- Four motor speed controllers must be pressed onto a metal tray, so that their heat goes into it.
- Datum: the tray's top face, its centreline, and the controllers' front ends.
- Each controller is 42 mm long, 13 wide and 5.6 high, on a soft thermal pad 3 mm thick. Their centres lie 7 and 25 mm to either side of the centreline.
- Each pad should be squeezed by about 0.5 mm.
- Two M3 threaded posts stand 14 mm behind the front ends, 16 mm to either side, with their tops at 8.1 mm.
- Plug sockets rise from the controllers from 33.5 mm back.
- The tray is 64 mm wide. Cables run close beside it, and nothing may overhang.
- Dry air inside a sealed hull; 100 a year.

Controller and free pad stand 8.6 mm high, and the posts 8.1 mm. A flat bar screwed down on the posts therefore squeezes every pad by the wanted 0.5 mm, with no adjustment and no bends.

It is laser-cut from 2.28 mm 5052 sheet. The length is 63 mm, from the outer edge of one outer controller to that of the other, which keeps it inside the tray's 64 mm. The posts stand between the inner and outer controllers, so the bar overhangs its screws by only 15.5 mm at each end and presses evenly.

It is 16 mm wide, from 6 to 22 mm behind the front ends, well clear of the plug sockets. The corners have a radius of 6 mm, because cables pass close by. For the same reason the bar is tumbled, then anodised all over. Two 3.4 mm holes take the M3 screws.

The part in CadQuery (millimetres):

```python
"""Clamp bar.

The origin is the middle of its underside: on the tray's centreline, 14 behind the controllers' front ends and 8.1 above the tray's top face.
x points back from the front ends, y across the tray and z up.
"""

import cadquery as cq

CLEAR = {2: 2.4, 2.5: 2.9, 3: 3.4, 4: 4.5, 6: 6.6}  # ISO 273 clearance holes
SHEET_T = 2.28
ESC_SIZE = (42, 13, 5.6)
ESC_YS = (-7, 7, -25, 25)
CLAMP_SCREW_Y = 16
CLAMP_W = 16

result = (
    cq.Workplane("XY")
    .rect(CLAMP_W, 2 * ESC_YS[-1] + ESC_SIZE[1])
    .extrude(SHEET_T)
    .edges("|Z")
    .fillet(6)
    .cut(
        cq.Workplane("XY")
        .pushPoints([(0, -CLAMP_SCREW_Y), (0, CLAMP_SCREW_Y)])
        .circle(CLEAR[3] / 2)
        .extrude(SHEET_T)
    )
)
```
